A shallow box at the carrier's stern houses its controls. Your part is the wall round its rear and both sides; a separate plate closes the front. Quantity: 40 a year.

x is measured aft from amidships, z from the ground.
- The box stands on a steel deck plate, top at z 642, which ends at x 1138 and at ±350 across.
- Track covers begin at ±352 across, beside it.
- The load deck ends at x 832.
- The lid's top is at z 775 and lies flush inside the wall.
- The recovery eye's tail, 25 thick, passes through the rear on the centre plane, from z 709 to 753. Posts inside take its pull; the wall only has to close round it.
- An emergency stop button for a 22.5 mm hole sits in the rear, 200 to the right, at z 712.

Rain and hose water must stay out.

Water is the main concern, so I want as few seams as possible: one strip folded round three sides, with no joint at the corners. It is laser-cut from 3 mm S235, bent four times by 45° and welded to the deck plate.

The strip is 133 mm high, from the deck plate to the lid's top. Outside it measures 696 mm across, which leaves a 2 mm ledge of deck plate on each side for the weld and 4 mm to the track covers. It runs from x 836, 4 mm behind the load deck, to the deck plate's rear edge. The two rear corners are cut off by 50 mm.

The slot for the eye's tail is 25.6 x 44.6 mm. With 0.3 mm all round, the tail slides in and a weld can seal it. The stop button gets its 22.5 mm hole beside it.

CAD program (FreeCAD, mm):

```python
"""Box wall. Here z = 0 is the top of the deck plate, 642 above the ground."""

from math import radians, tan

import FreeCAD as App
import Part
from FreeCAD import Vector

WELDED_PLAY = 0.3
LID_T = 8
STERN_X = 1138
RIM_Z = 634
LID_Z = RIM_Z + LID_T
EYE_Z = 740
EYE_D = 62
EYE_T = 25
EYE_TAIL_H = 44
EYE_TAIL_Z = EYE_Z - EYE_D / 2 + EYE_TAIL_H / 2
SKIN_T = 3
SKIN_R = 3
BOX_X, BOX_U, BOX_Z, BOX_CORNER = (836, STERN_X), 348, 775, 50
STOP_BUTTON_AT, STOP_BUTTON_HOLE = (200, 712), 22.5  # IEC 60947-5-1

BOX_WALL_H = BOX_Z - LID_Z


def block(inset, r):
    """The box as a solid block, its sides and rear moved in by inset and its bends rounded to r."""
    front, rear, side = BOX_X[0], BOX_X[1] - inset, BOX_U - inset
    shift = BOX_CORNER + inset * tan(radians(45 / 2))
    x, y = BOX_X[1] - shift, BOX_U - shift
    points = [(front, -side), (x, -side), (rear, -y), (rear, y), (x, side), (front, side), (front, -side)]
    face = Part.Face(Part.makePolygon([Vector(px, py, 0) for px, py in points]))
    solid = face.extrude(Vector(0, 0, BOX_WALL_H))
    bends = [e for e in solid.Edges if e.BoundBox.ZLength > 1 and e.CenterOfMass.x > front + 1]
    return solid.makeFillet(r, bends)


wall = block(0, SKIN_R + SKIN_T).cut(block(SKIN_T, SKIN_R))

stop_button = Part.makeCylinder(
    STOP_BUTTON_HOLE / 2,
    SKIN_T + 2,
    Vector(BOX_X[1] - SKIN_T - 1, STOP_BUTTON_AT[0], STOP_BUTTON_AT[1] - LID_Z),
    Vector(1, 0, 0),
)

slot_w, slot_h = EYE_T + 2 * WELDED_PLAY, EYE_TAIL_H + 2 * WELDED_PLAY
eye_slot = Part.makeBox(
    SKIN_T + 2,
    slot_w,
    slot_h,
    Vector(BOX_X[1] - SKIN_T - 1, -slot_w / 2, EYE_TAIL_Z - LID_Z - slot_h / 2),
)

result = wall.cut(stop_button).cut(eye_slot)
Part.show(result)
```
